- Closes the back of a laboratory centrifuge's case, carries its sockets, and must draw off backward with them. 150 a year.
- Datum: the floor's upper face on the centreline; x to the left seen from behind, then height, in mm.
- Doorway 366 wide between two upright flanges, each 22 wide, with M4 nuts at x ±190, heights 26, 101, 176. A rail across the top has M4 nuts at (±40, 169); its drip edge's bend starts at 190.5.
- Floor holes for M4 from below: x -100, -45, 70, all 14.5 ahead of the flanges' rear face.
- C14 inlet, body 27.4 x 31.4 for a 28 x 32 cut-out, screws 40 apart, at (-150, 56); snap-in switch 19.4 x 13.1 at (-150, 106).
- D-sub at (-15, 66), screws 25 apart; M16 stop socket, flats 15, at (-55, 66); M19 key switch, flats 17, at (35, 66).
- 80 mm fan, holes 71.5 apart, blowing out at (138, 76).
- Two M4 earth studs. Indoor use, wet wiping, plugs pulled by hand.

Everything here is a hole in a flat face, so the panel is one laser-cut DC01 sheet, 1.5 mm thick, with a single fold and a powder coat.

- The face is 400 wide and laps each flange by 17 mm. It ends 190 above the floor, 0.5 under the drip edge's bend.
- The foot is 362 wide, so it passes the doorway with 2 mm to spare on each side. It reaches 26 mm inward and takes three pressed-in nuts, so the screws come from below the floor.
- The wide part starts 6 mm above the floor, which leaves the fold free of it.
- The stop socket and the key switch get flatted holes, 0.2 over size, so they can't turn when a key or plug is twisted.
- The grille is cut into the sheet: eleven slots 4 wide with 2.5 mm webs. They open about 26 cm², some 60 % of the 74 mm circle, and keep fingers out.
- The powder coat would insulate the earth studs, and the protective earth runs through them and the sheet between. So the studs are pressed in before coating, and their threads and a 12 mm circle round each on the inner face are masked, so the earth tabs lie on bare steel.

The model, in CadQuery:

```python
"""Rear panel. It lies on the housing's flanges, and draws off backward with all that it carries.

The constants give heights from the bench, 29 below the floor's upper face; seen() takes that off, so the solid's z starts at the floor.
Its y starts at the panel's outer face.
"""

from math import sqrt
import cadquery as cq

WIDTH = 410
DEPTH = 355
FRONT = -161
REAR, SIDE = FRONT + DEPTH, WIDTH / 2
SEAM_Z, SEAM_GAP = 224.5, 2
WALL_TOP = SEAM_Z - SEAM_GAP / 2
WALL_T, WALL_BEND = 2, 2
RETURN_FLANGE = 22
FIT_GAP = 0.5
CLEAR = {2: 2.4, 3: 3.4, 4: 4.5, 5: 5.5, 6: 6.6}
CLINCH_HOLE = {3: 4.2, 4: 5.4, 6: 8.7}
FOOT_H = 26
BASE_T = 3
FLOOR = FOOT_H + BASE_T
PANEL_T, PANEL_BEND, PANEL_FOOT, PANEL_RELIEF = 1.5, 1.5, 26, 6
PANEL_W, PANEL_H = WIDTH - 10, WALL_TOP - WALL_T - WALL_BEND - FIT_GAP - FLOOR
PANEL_Y, DOORWAY = REAR + PANEL_T, WIDTH - 2 * RETURN_FLANGE
PANEL_SCREWS = [(s * (SIDE - 15), z) for s in (-1, 1) for z in (55, 130, 205)]
PANEL_LIP_SCREWS = [(s * 40, 198) for s in (-1, 1)]
PANEL_FOOT_SCREWS = [(x, PANEL_Y - 16) for x in (-100, -45, 70)]
PANEL_STUDS = [(-112, 88), (-92, 88)]  # earth: pressed in before coating; mask the threads and a 12 mm circle round each on the inner face
INLET_AT, INLET_CUT, INLET_PITCH = (-150, 85), (28, 32), 40  # IEC 60320 C14
MAINS_SWITCH_AT, MAINS_SWITCH_CUT = (-150, 135), (19.4, 13.1)
SERIAL_AT, SERIAL_CUT, SERIAL_PITCH = (-15, 95), (18.5, 10), 25  # nine-pin D-sub
KEY_AT, KEY_D, KEY_FLATS = (35, 95), 19, 17
CELL_STOP_AT = (-55, 95)
CELL_STOP_D = 16
CELL_STOP_FLATS = 15
FAN_AT = (138, 105)
FAN_PITCH = 71.5
GRILLE_SLOT, GRILLE_PITCH, GRILLE_R = 4, 6.5, 37


def shifted(at, points):
    return [(at[0] + x, at[1] + y) for x, y in points]


INLET_SCREWS = shifted(INLET_AT, [(s * INLET_PITCH / 2, 0) for s in (-1, 1)])
SERIAL_SCREWS = shifted(SERIAL_AT, [(s * SERIAL_PITCH / 2, 0) for s in (-1, 1)])
FAN_HOLES = [(s * FAN_PITCH / 2, t * FAN_PITCH / 2) for s in (-1, 1) for t in (-1, 1)]


def seen(points):
    return [(x, z - FLOOR) for x, z in points]


bend = PANEL_BEND + PANEL_T
panel = (
    cq.Workplane("YZ")
    .moveTo(-PANEL_FOOT, 0)
    .lineTo(-bend, 0)
    .tangentArcPoint((0, bend), relative=False)
    .lineTo(0, PANEL_H)
    .lineTo(-PANEL_T, PANEL_H)
    .lineTo(-PANEL_T, bend)
    .tangentArcPoint((-bend, PANEL_T), relative=False)
    .lineTo(-PANEL_FOOT, PANEL_T)
    .close()
    .extrude(DOORWAY / 2 - 2, both=True)
)
sheet = (
    cq.Workplane("XZ")
    .center(0, (PANEL_H + PANEL_RELIEF) / 2)
    .rect(PANEL_W, PANEL_H - PANEL_RELIEF)
    .extrude(PANEL_T)
    .edges("|Y")
    .fillet(3)
)
panel = panel.union(sheet)

for at, size, radius in ((INLET_AT, INLET_CUT, 1), (SERIAL_AT, SERIAL_CUT, 2)):
    panel = panel.cut(
        cq.Workplane("XZ").center(*seen([at])[0]).rect(*size).extrude(PANEL_T).edges("|Y").fillet(radius)
    )
panel = panel.cut(cq.Workplane("XZ").center(*seen([MAINS_SWITCH_AT])[0]).rect(*MAINS_SWITCH_CUT).extrude(PANEL_T))
for k in range(-5, 6):
    length = round(2 * sqrt(GRILLE_R**2 - (k * GRILLE_PITCH) ** 2))
    slot_at = shifted(seen([FAN_AT])[0], [(0, k * GRILLE_PITCH)])[0]
    panel = panel.cut(cq.Workplane("XZ").center(*slot_at).slot2D(length, GRILLE_SLOT).extrude(PANEL_T))
for at, d, flats in ((KEY_AT, KEY_D, KEY_FLATS), (CELL_STOP_AT, CELL_STOP_D, CELL_STOP_FLATS)):
    face = cq.Workplane("XZ").center(*seen([at])[0])
    barrel = face.circle(d / 2 + 0.1).extrude(PANEL_T)
    across = cq.Workplane("XZ").center(*seen([at])[0]).rect(flats + 0.2, 2 * d).extrude(PANEL_T)
    panel = panel.cut(barrel.intersect(across))

for points, d in (
    (PANEL_STUDS, 4),
    (INLET_SCREWS, CLINCH_HOLE[3]),
    (SERIAL_SCREWS, CLEAR[3]),
    (PANEL_SCREWS + PANEL_LIP_SCREWS + shifted(FAN_AT, FAN_HOLES), CLEAR[4]),
):
    panel = panel.cut(cq.Workplane("XZ").pushPoints(seen(points)).circle(d / 2).extrude(PANEL_T))
panel = panel.cut(
    cq.Workplane("XY")
    .pushPoints(shifted((0, -PANEL_Y), PANEL_FOOT_SCREWS))
    .circle(CLINCH_HOLE[4] / 2)
    .extrude(PANEL_T)
)

result = panel
```
